A lifting carriage runs between two columns on track rollers, and each column has two rails. Design the rail; 100 are needed a year. It lies in a corner of the column, backed by a 5 mm steel flange on one side and a welded angle on the other, 40 mm in from the flange's free edge. Rollers of 52 mm diameter press toward the flange with up to 4.6 kN each. They touch a band from the free edge to 21 mm in, and their axes travel from 520 to 3,395 mm above the floor. Others run on the narrow face at the free edge, over a width of 23 mm. The running faces stay bare, in a dry, dusty hall.

Rolling contact settles the material. A 52 mm roller with 4.6 kN over 21 mm makes about 560 MPa, and mild steel starts to yield at about 420. Bright 42CrMo4 bar, bought quenched and tempered, stands it without hardening afterwards, which could bend so long a bar. It is oiled, not painted.

The section is 25 x 40 mm: 40 fills the seat back to the angle, and 25 gives the narrow face its 23 mm track. At 3,040 mm long, the rail passes the rollers' end positions by 80 mm or more.

The angle can be welded to the flange only from the rail's side, so the bead lies in the corner that the rail's edge would fill. On a bead with 3 mm legs, a square edge would hold the rail up to 3 mm off its seat. That edge therefore has a 4 mm chamfer along its whole length; it ends 1.1 mm short of the screw holes, and one over 5.1 mm would run into them. The column's designer is asked for a flat bead with legs of 3 mm at most, which the chamfer clears by 0.7 mm.

The rollers press the rail into its corner, so seven countersunk M5 screws only keep it there. They sit 32 mm from the free edge, which leaves 5 mm between the countersinks and the rollers' band. The 5.8 mm holes are drilled from the same jig as the column's, so the two rows match over 3 m.

CAD program (CadQuery, mm):

```python
"""Guide rail. Bright bar, bought quenched and tempered. The rollers press it on the column's flange and welded angle; its screws only keep it there.
x = 0 is the flange's inner face, y = 0 its free edge, and z = 0 the rail's middle, 1,960 mm above the floor."""

import cadquery as cq

SINK = 2.25  # a countersink's mouth, in screw diameters
COL_D = 140
COL_Y = 1088
COL_IN = COL_Y - COL_D
GUIDE_T, GUIDE_W, GUIDE_Z = 25, 40, (440, 3480)
GUIDE_SCREW_Y = 980
GUIDE_SCREWS = [sum(GUIDE_Z) / 2 + 498 * k for k in range(-3, 4)]
GUIDE_HOLE = 5.8
GUIDE_BEVEL = 4  # clears the bead between flange and angle, whose legs are 3 at most


def countersinks(body, plane, points, d, hole):
    """Holes for ISO 10642 heads."""
    return body.copyWorkplane(cq.Workplane(plane)).pushPoints(points).cskHole(hole, SINK * d, 90)


part = (
    cq.Workplane("XY", origin=(-GUIDE_T, 0, 0))
    .box(GUIDE_T, GUIDE_W, GUIDE_Z[1] - GUIDE_Z[0], centered=(False, False, True))
    .edges("|Z and >X and >Y")
    .chamfer(GUIDE_BEVEL)
)

screw_face = cq.Plane(origin=(-GUIDE_T, GUIDE_SCREW_Y - COL_IN, 0), xDir=(0, 0, 1), normal=(-1, 0, 0))
guide_holes = [(z - sum(GUIDE_Z) / 2, 0) for z in GUIDE_SCREWS]

result = countersinks(part, screw_face, guide_holes, 5, GUIDE_HOLE)
```
